- Hangs a landing-gear beam under the hub of a cargo drone.
- The beam is a box section, 40 mm wide, 60 mm deep, with a 3 mm wall and outer corners rounded to 4 mm. Its top lies 26 mm below the hub plate.
- Datum: on the beam's top, on its centreline; x along the beam, y across.
- Four M8 threads in the hub at (−52.6, 0.4), (−37.3, 37.3), (37.9, −37.1) and (53.2, −0.2).
- Under the two threads that lie over it, the beam has 9 mm holes in its top wall, and 18 mm holes in its bottom wall that let the screws and their driver in.
- A keel, 62 mm wide, comes down between the two pairs of threads. It ends 10 mm above the beam.
- Two M8 bolts may cross the beam at x = ±20, 30 mm down, where it has crush tubes.
- Landing on one side pushes this joint up with 6.2 kN, or pulls it down with 4.5 kN.
- The beam must not rock fore and aft.
- 48 a year, for outdoor use.

The hub's threads do not line up with the beam: two lie over it and two stand 37 mm to either side. Using all four spreads the joint 74 mm fore and aft, which stops the beam from rocking.

I mill the saddle from 7075 in three set-ups. A slab, 6 mm thick above the beam, passes under the keel with about 4 mm to spare. It widens into two opposite ears for the outlying screws. The ears reach 3 mm below the beam's top, level with the inside of its wall, so all four screws have the same grip.

Two pads, 20 mm wide and 26 mm high, rise to the hub on either side of the keel. Each takes a pair of screws.

Two cheeks, 5 mm thick, 76 mm long and 42 mm deep, straddle the beam with 0.1 mm in all for adhesive. An extruded box can be some 0.3 mm over its 40 mm, and would not go in a slot fixed at 40.1 mm. So I have each beam measured at its widest where the saddle sits, and that saddle's slot milled 0.1 mm wider. The program takes the width as `BEAM_MEASURED`: at 40 mm the slot is 40.1 mm wide, at 40.3 mm it is 40.4 mm, and the cheeks stay 5 mm thick. Saddle and beam are marked as a pair. Over about 5,500 mm² of bond, 4.5 kN is 0.8 MPa. The two cross bolts back it up.

CAD program (CadQuery, mm):

```python
"""Right beam saddle. Straddles the beam, bonded and bolted through both its walls, and hangs on four screws in the hub, 74 apart fore and aft. The origin lies on the beam's top."""

import math
import cadquery as cq

SIDES = (1, -1)
DOWN = (True, True, False)

CLEAR = {3: 3.4, 4: 4.5, 5: 5.5, 6: 6.6, 8: 9, 10: 11}
SNUG = 8.2
BOND = 0.2  # twice the room that the slot leaves for adhesive in all
ARM_COUNT = 8
ARM_STEP = 360 / ARM_COUNT
HALF_STEP = ARM_STEP / 2
ARM_ANGLES = [HALF_STEP + k * ARM_STEP for k in range(ARM_COUNT)]
HUB_BOTTOM = 1738
HUB_R = 470
FITTING_SCREWS = [(x, y * 49) for x in (-58, -18) for y in SIDES]
BEAM_Y, BEAM_W, BEAM_H, BEAM_WALL, BEAM_L, BEAM_TOP = 399, 40, 60, 3, 900, 1712
BEAM_MEASURED = 40  # the width of this saddle's own beam, at its widest under the cheeks; set it before the slot is milled
BEAM_SADDLE_X, BEAM_SLAB, BEAM_PAD_W, BEAM_CHEEK_T, BEAM_CHEEK_L, BEAM_CHEEK_H, BEAM_CHEEK_BOLT = 165, 6, 20, 5, 76, 42, 20


def about_hub(angle, points):
    c, s = math.cos(math.radians(angle)), math.sin(math.radians(angle))
    return [(x * c - y * s, x * s + y * c) for x, y in points]


FITTING_HOLES = [p for angle in ARM_ANGLES for p in about_hub(angle, [(HUB_R + x, y) for x, y in FITTING_SCREWS])]
SADDLE_HOLES = [(x, y) for x, y in FITTING_HOLES if abs(abs(y) - BEAM_Y) < BEAM_W]
SADDLE_SLOT = BEAM_MEASURED + BOND / 2
SADDLE_GRIP = SADDLE_SLOT + 2 * BEAM_CHEEK_T

screws = [(x - BEAM_SADDLE_X, y - BEAM_Y) for x, y in SADDLE_HOLES if x > 0 and y > 0]
side, rise = SADDLE_GRIP / 2, HUB_BOTTOM - BEAM_TOP
ear = [(25, -side, 9), (25, -49, 11), (46, -49, 9), (66, -3, 11), (66, side, 5)]
corners = ear + [(-x, -y, r) for x, y, r in ear]

saddle = (
    cq.Workplane("XY")
    .workplane(offset=-BEAM_WALL)
    .polyline([(x, y) for x, y, r in corners])
    .close()
    .extrude(BEAM_WALL + BEAM_SLAB)
)
for x, y, r in corners:
    middle = (x, y, (BEAM_SLAB - BEAM_WALL) / 2)
    saddle = saddle.edges(cq.selectors.NearestToPointSelector(middle)).fillet(r)

# a pad on each side of the hub's keel
for inner, outer in zip(screws[:2], screws[2:]):
    angle = math.degrees(math.atan2(outer[1] - inner[1], outer[0] - inner[0]))
    pad = (
        cq.Workplane("XY")
        .center((inner[0] + outer[0]) / 2, (inner[1] + outer[1]) / 2)
        .slot2D(math.dist(inner, outer) + BEAM_PAD_W, BEAM_PAD_W, angle)
        .extrude(rise)
    )
    saddle = saddle.union(pad)

under = cq.Workplane("XY", origin=(0, 0, -BEAM_CHEEK_H))
saddle = saddle.union(under.box(BEAM_CHEEK_L, SADDLE_GRIP, BEAM_CHEEK_H, centered=DOWN))
saddle = saddle.cut(under.box(BEAM_L, SADDLE_SLOT, BEAM_CHEEK_H, centered=DOWN))

screw_holes = (
    cq.Workplane("XY", origin=(0, 0, -BEAM_WALL))
    .pushPoints(screws)
    .circle(CLEAR[8] / 2)
    .extrude(rise + BEAM_WALL)
)
bolt_holes = (
    cq.Workplane("XZ", origin=(0, side, 0))
    .pushPoints([(s * BEAM_CHEEK_BOLT, -BEAM_H / 2) for s in SIDES])
    .circle(SNUG / 2)
    .extrude(SADDLE_GRIP)
)
saddle = saddle.cut(screw_holes).cut(bolt_holes)

result = saddle
```
